Two of the four rollers under a linear axis's carriage must be moved sideways to take up play, then locked. Each hangs from a nut dropped into the deck from above.

- Deck: 8 mm hole through 4 mm of aluminium, under a 16 mm counterbore 8 mm deep. A steel washer, 8 x 14 x 1 mm, lies on its floor.
- From below come a 5 x 10 x 1 mm shim, the roller and its M5 screw. The screw reaches 10 mm above the deck's underside: 2 mm of 4.99 mm shank, a 1.5 mm neck, then 6.5 mm of thread.
- Roller axis adjustable by 0.5 mm either way.
- The roller screw is tightened fully first; the nut must still turn after that.
- The roller brings 240 N radially and 111 N upward in use. The nut must not turn at 850 N radially.
- Adjusted and locked from above with hand tools; nothing above the counterbore's rim.
- 6,000 a year.

Turning the nut after its screw is tight means the screw must not clamp the deck. So the nut stands on a sleeve, 7.96 mm across, that passes right through washer and deck and ends flush with the underside. Screw, roller and shim pull against the sleeve alone, and 0.2 mm of float under the head keeps it free.

The thread and its reamed pilot lie 0.5 mm off centre, which leaves about 1 mm of sleeve wall at the thinnest point. At 850 N the roller turns the nut with 0.43 N m. Two M3 set screws through the head press on the washer and squeeze the deck against the shim to resist it.

Two blind 2.5 mm holes, 11.2 mm apart, take a pin spanner. The head is 4.8 mm thick, and the whole nut 10 mm long, so it sits 2 mm below the rim. Free-cutting steel suits the turning and the small threads; it is blackened against rust.

CAD program (build123d, mm):

```python
"""Eccentric nut. Stands on its sleeve, which passes through the deck and carries shim and roller, off centre toward -y.

The roller screw clamps these to the sleeve alone, so a pin spanner can still turn the nut.
Two set screws then press on the thrust washer, and squeeze the deck between washer and shim."""

import math
from build123d import *

M3 = 3
M5 = 5
DRILL_POINT = 140
LEAD_IN = 0.3
ROD_Z = 36
DECK_Z = 41.5
LAND_T = 11.5
ROLLER_W = 8
SHIM_T = 1
SEAT_Z = ROD_Z + ROLLER_W / 2 + SHIM_T - DECK_Z
PILOT_D, PILOT_DEPTH = 5.02, 3.5  # reamed, ahead of the M5 thread
ECCENTRIC_D, ECCENTRIC_SINK, ECCENTRIC_HOLE_R, SPANNER_HOLE_D = 16, 2, 5.6, 2.5
ECCENTRIC_H, SLEEVE_D, THROW, ECCENTRIC_PLAY, SPANNER_HOLE_DEPTH = 4.8, 8, 0.5, 0.04, 3.5
ECCENTRIC_L = LAND_T - ECCENTRIC_SINK - SEAT_Z  # over head and sleeve
ON_FLOOR = (Align.CENTER, Align.CENTER, Align.MIN)
FROM_TOP = (Align.CENTER, Align.CENTER, Align.MAX)


def rise(run, angle):
    return run * math.tan(math.radians(angle))


def drilled(d, depth, sized=0, sized_depth=0, mouth=LEAD_IN):
    """A blind hole from z = 0 down, with its drill point, its tapped or reamed length if it has one, and a countersunk mouth."""
    r, top_r = d / 2, (sized or d) / 2
    bore = [(top_r, -sized_depth), (r, -sized_depth)] if sized else []
    with BuildPart(mode=Mode.PRIVATE) as hole:
        with BuildSketch(Plane.XZ):
            Polygon((0, 0), (top_r + mouth, 0), (top_r, -mouth), *bore, (r, -depth), (0, -depth - rise(r, 90 - DRILL_POINT / 2)), align=None)
        revolve(axis=Axis.Z)
    return hole.part


with BuildPart() as nut:
    Cylinder((SLEEVE_D - ECCENTRIC_PLAY) / 2, ECCENTRIC_L, align=ON_FLOOR)
    with Locations((0, 0, ECCENTRIC_L)):
        Cylinder((ECCENTRIC_D - ECCENTRIC_PLAY) / 2, ECCENTRIC_H, align=FROM_TOP)
    ends = nut.edges().filter_by(GeomType.CIRCLE).group_by(Axis.Z)
    chamfer(ends[0] + ends[-1] + ends[1].sort_by(SortBy.RADIUS)[-1:], LEAD_IN)
    with Locations(Location((0, -THROW, 0), (180, 0, 0))):
        CounterSinkHole(PILOT_D / 2, PILOT_D / 2 + LEAD_IN / 2, PILOT_DEPTH, counter_sink_angle=90)
    with Locations(Plane.XY.offset(ECCENTRIC_L)):
        with Locations((0, -THROW)):
            CounterSinkHole(M5 / 2, M5 / 2 + LEAD_IN, counter_sink_angle=90)
        with PolarLocations(ECCENTRIC_HOLE_R, 2):
            CounterSinkHole(M3 / 2, M3 / 2 + LEAD_IN / 2, counter_sink_angle=90)
        with PolarLocations(ECCENTRIC_HOLE_R, 2, start_angle=90):
            add(drilled(SPANNER_HOLE_D, SPANNER_HOLE_DEPTH, mouth=LEAD_IN / 2), mode=Mode.SUBTRACT)

result = nut.part
```
